Light brackets are bolted to the side of a sheet-steel kit tray on a vehicle's mast. The tray's wall is thin and would dish under a bare bolt head, so each bolt needs something that spreads its force.

What it has to work with:
- an M8 bolt, 16 mm long, with a head 13 mm across flats; a lock nut 9.2 mm high sits on the inside
- a wall 1.5 mm thick and 42 mm high, with the bolt 23 mm above its lower edge, where the bend takes up the first 3 mm
- a bracket up to 2 mm thick under the head
- a shaking pull of 100 N away from the wall
- rain and mud
- 100 pieces a year

It is a flat steel plate, cut on the laser from 3 mm S235, tumbled to take off the burr, and zinc-plated against rain.

At 26 mm square it is twice as wide as the bolt's head. It bears on about 610 mm2 of wall, where the bare head would bear on some 80. A square gives more area than a round washer of the same width. It reaches 13 mm above and below the bolt, so it stays 7 mm clear of the bend and 6 mm below the wall's top edge, and lies flat.

Under the head, it spreads only the force of tightening. A pull away from the wall comes on the nut inside, and the wall bears it without the washer's help. 100 N at 20 mm above the bend makes 2000 N mm. Spread over some 53 mm of wall, that gives about 100 N/mm2, and mild steel yields at 235.

The bolt's length limits the thickness: 3 mm of washer, 1.5 of wall, 2 of bracket and 9.2 of nut make 15.7 of its 16 mm. The 0.3 mm left is too little: a full thread, 1.25 mm, should stand out of a lock nut, or the bolt's chamfered tip ends in the nylon. With a bracket thicker than 1 mm, the bolt must be 20 mm long. The hole is 9 mm, the normal clearance for M8. Corners of 2 mm spare hands and keep the plating whole.

CAD program (FreeCAD, mm):

```python
"""Square washer."""

import FreeCAD as App
import Part
from FreeCAD import Vector

CLEAR = {3: 3.4, 4: 4.5, 5: 5.5, 6: 6.6, 8: 9, 10: 11, 12: 12.5, 16: 16.5}  # clearance holes
BACK_T = 3


def pierce(shape, points, d):
    """Holes through the plate at hand."""
    for x, y in points:
        shape = shape.cut(Part.makeCylinder(d / 2, BACK_T + 2, Vector(x, y, -1)))
    return shape


def make_square_washer():
    washer = Part.makeBox(26, 26, BACK_T, Vector(-13, -13, 0))
    corners = [e for e in washer.Edges if e.BoundBox.ZLength > BACK_T / 2]
    washer = washer.makeFillet(2, corners)
    return pierce(washer, [(0, 0)], CLEAR[8])


result = make_square_washer()
Part.show(result)
```
